Above the battery of a shop robot, one part carries the wheels' servo driver (126 × 97 mm, 0.43 kg, warm in use), a contactor, a resistor and small units, about 0.7 kg in all, and also the main fuse and a loudspeaker facing the rear; 200 a year. With the robot's vertical axis and the floor as datum, it fits between two upright walls 186 mm apart that have 5.5 mm holes 64 mm fore and aft at 157 mm height, and under it two plastic rails, screwed at 78 mm to each side, 44 mm ahead and 176 mm behind, keep the 6 kg battery from jumping, their upper faces at 135.5 mm. Two screws of the battery's retainer, 60 mm to each side and 149 mm behind the axis, lie below and are driven from above. The rear cover is held on two 30 mm standoffs, 76 mm to each side at 188 mm height, whose feet stand 217.5 mm behind the axis, the fuse and loudspeaker sit at 173 mm height, and from 225 mm behind the axis a cover closes the space above 207 mm.

Everything here hangs on one piece: it spaces the walls, roofs the battery and faces the rear cover. I make it a tray of 4 mm 5052, laser-cut and bent. Left bare, the aluminium takes heat from the driver. At 4 mm it holds more than five turns of an M4 thread, so the units and rails screw straight in without nuts.

Two rims, 32 mm high, stand against the walls. They stiffen the floor and hold pressed-in M5 nuts at the walls' holes. The floor runs from 74 mm ahead of the axis to the rear, where a 168 mm wide back turns up to 203 mm height, just below the edge of the cover behind it. It takes the fuse, the loudspeaker in a 37 mm cut-out, the standoffs, and a 25 mm hole for the battery's leads.

Two 10 mm holes in the floor let a driver through to screws below.

CAD program (build123d, mm):

```python
"""Electronics shelf. A tray between the frame walls; its back carries the main fuse and the loudspeaker.
The robot's axis is at x = y = 0, with y toward the rear; z = 0 is the tray's underside, 135.5 above the ground."""

import math
from build123d import *

WALL = 2.5  # formed covers
GROUND = 22  # clearance under covers and floor plate
POCKET_Y = 250
FLOOR_T = 6
SHEET, BEND_R = 3, 3  # bent brackets
FRAME_X = 93
BATTERY = (170, 254, 96)
PAD_FITTED = 3
HEADROOM = 1.5
RAIL_L = 280
RAIL_T = 5
RAIL_X = 78
RAIL_PITCH = 220
RETAINER_SCREW = (60, 19)
SHELF_T, SHELF_FRONT, SHELF_RIM, SHELF_RIM_END, SHELF_BACK_W, SHELF_BACK_TOP = 4, 74, 32, 200, 168, 203
SHELF_SCREW_Y, SHELF_SCREW_Z, SHELF_HOLE_X, SHELF_HOLE_D = 64, 157, 9, 25
FUSE_X, SPEAKER_X, REAR_Z, REAR_SCREW, REAR_GAP = -41, 48, 173, (76, 188), 30  # the main fuse lies under its cover, behind the rear panel
FUSE_EARS = 38
HOLDER_X = 100
HOLDER_SCREW_Z = 84
CONTACTOR_AT, RESISTOR_AT, PRECHARGE_AT, EAR_PITCH = (40, 72), (-50, 76), (-16, 72), 50
DRIVER_AT = (0, -16)
DRIVER_EARS = [(x, y) for x in (-68, 68) for y in (-12, 36)]
REAR_HUB_AT = (-38, 176)
REAR_HUB_EARS = [(0, -22), (0, 22)]
FLOOR_TOP = GROUND + FLOOR_T
BATTERY_Z = FLOOR_TOP + RAIL_T
SHELF_Z = BATTERY_Z + BATTERY[2] + HEADROOM + RAIL_T
SHELF_BACK = POCKET_Y - WALL - REAR_GAP
STAND_BACK = BATTERY[1] / 2 + PAD_FITTED
SIDES = (-1, 1)
UP = (0, 0, 1)
BACK = (0, 1, 0)
CLINCH = {5: (6.4, 8.7, 2), 6: (8.7, 11, 4)}  # shank, body, height


def at(point, way=UP, x=None):
    """A place whose z axis points the given way."""
    return Location(Plane(point, x or ((1, 0, 0) if abs(Vector(way).X) < 0.5 else Vector(UP).cross(Vector(way))), way))


def bent(corners, t=SHEET, r=BEND_R):
    """Section of a bent sheet, from the corners of its middle line."""
    points = [Vector(c) for c in corners]
    normals = [Vector(UP).cross(b - a).normalized() for a, b in zip(points, points[1:])]
    mitres = [normals[0], *((m + n) / (1 + m.dot(n)) for m, n in zip(normals, normals[1:])), normals[-1]]
    with BuildSketch() as section:
        with BuildLine():
            Polyline(*[p - m * t / 2 for p, m in zip(points, mitres)], *[p + m * t / 2 for p, m in zip(points, mitres)][::-1], close=True)
        make_face()
        for p, m, before, after in zip(points[1:-1], mitres[1:], normals, normals[1:]):
            inward = m * math.copysign(t / 2, before.cross(after).Z)
            fillet(section.vertices().sort_by_distance(p - inward)[0], r + t)
            fillet(section.vertices().sort_by_distance(p + inward)[0], r)
    return section.sketch


def grid(x, y, centre=(0, 0)):
    """Four points, x and y apart."""
    return [(centre[0] + s * x / 2, centre[1] + t * y / 2) for s in SIDES for t in SIDES]


def moved(points, by):
    return [(x + by[0], y + by[1]) for x, y in points]


RAIL_Y = RAIL_L / 2 - SHELF_FRONT
RETAINER_SCREWS = [(s * RETAINER_SCREW[0], STAND_BACK + RETAINER_SCREW[1]) for s in SIDES]
SHELF_UNIT_SCREWS = moved(DRIVER_EARS, DRIVER_AT) + moved(REAR_HUB_EARS, REAR_HUB_AT) + [(x, y + s * EAR_PITCH / 2) for x, y in (CONTACTOR_AT, RESISTOR_AT, PRECHARGE_AT) for s in SIDES]
FUSE_SCREWS = [(FUSE_X, REAR_Z + s * FUSE_EARS / 2) for s in SIDES]
REAR_SCREWS = [*[(s * REAR_SCREW[0], REAR_SCREW[1]) for s in SIDES], *[(s * HOLDER_X, HOLDER_SCREW_Z) for s in SIDES]]
SPEAKER_CUT = 37  # cut-out
SPEAKER_PITCH = 33  # between the screw holes, both ways

side, mid = FRAME_X - SHELF_T / 2, SHELF_T / 2
with BuildPart() as shelf:
    extrude(Plane.XZ.offset(SHELF_FRONT) * bent([(-side, SHELF_RIM), (-side, mid), (side, mid), (side, SHELF_RIM)], SHELF_T, SHELF_T), SHELF_FRONT + SHELF_RIM_END, dir=BACK)
    extrude(Plane.YZ * bent([(SHELF_RIM_END, mid), (SHELF_BACK - mid, mid), (SHELF_BACK - mid, SHELF_BACK_TOP - SHELF_Z)], SHELF_T, SHELF_T), SHELF_BACK_W / 2, both=True)
    fillet([e for e in shelf.edges().filter_by(Axis.X) if e.center().Z > SHELF_RIM - 1 and e.length < 2 * SHELF_T], 5)
    fillet(shelf.edges().filter_by(Axis.Y).group_by(Axis.Z)[-1], 3)
    with Locations(*SHELF_UNIT_SCREWS, *grid(2 * RAIL_X, RAIL_PITCH, (0, RAIL_Y))):
        Hole(4 / 2)
    with Locations(*RETAINER_SCREWS):
        Hole(10 / 2)  # for a screwdriver, to the battery retainer's screws below
    with Locations(*[at((0, s * SHELF_SCREW_Y, SHELF_SCREW_Z - SHELF_Z), (1, 0, 0)) for s in SIDES]):
        Hole(CLINCH[5][0] / 2)
    with BuildSketch(Plane.XZ.offset(-SHELF_BACK)):
        with Locations((0, -SHELF_Z)):
            with Locations((SHELF_HOLE_X, REAR_Z)):
                Circle(SHELF_HOLE_D / 2)
            with Locations((SPEAKER_X, REAR_Z)):
                Circle(SPEAKER_CUT / 2)
            with Locations(*FUSE_SCREWS, *REAR_SCREWS[:2]):
                Circle(4 / 2)
            with Locations(*grid(SPEAKER_PITCH, SPEAKER_PITCH, (SPEAKER_X, REAR_Z))):
                Circle(3 / 2)
    extrude(amount=SHELF_T, mode=Mode.SUBTRACT)

result = shelf.part
```
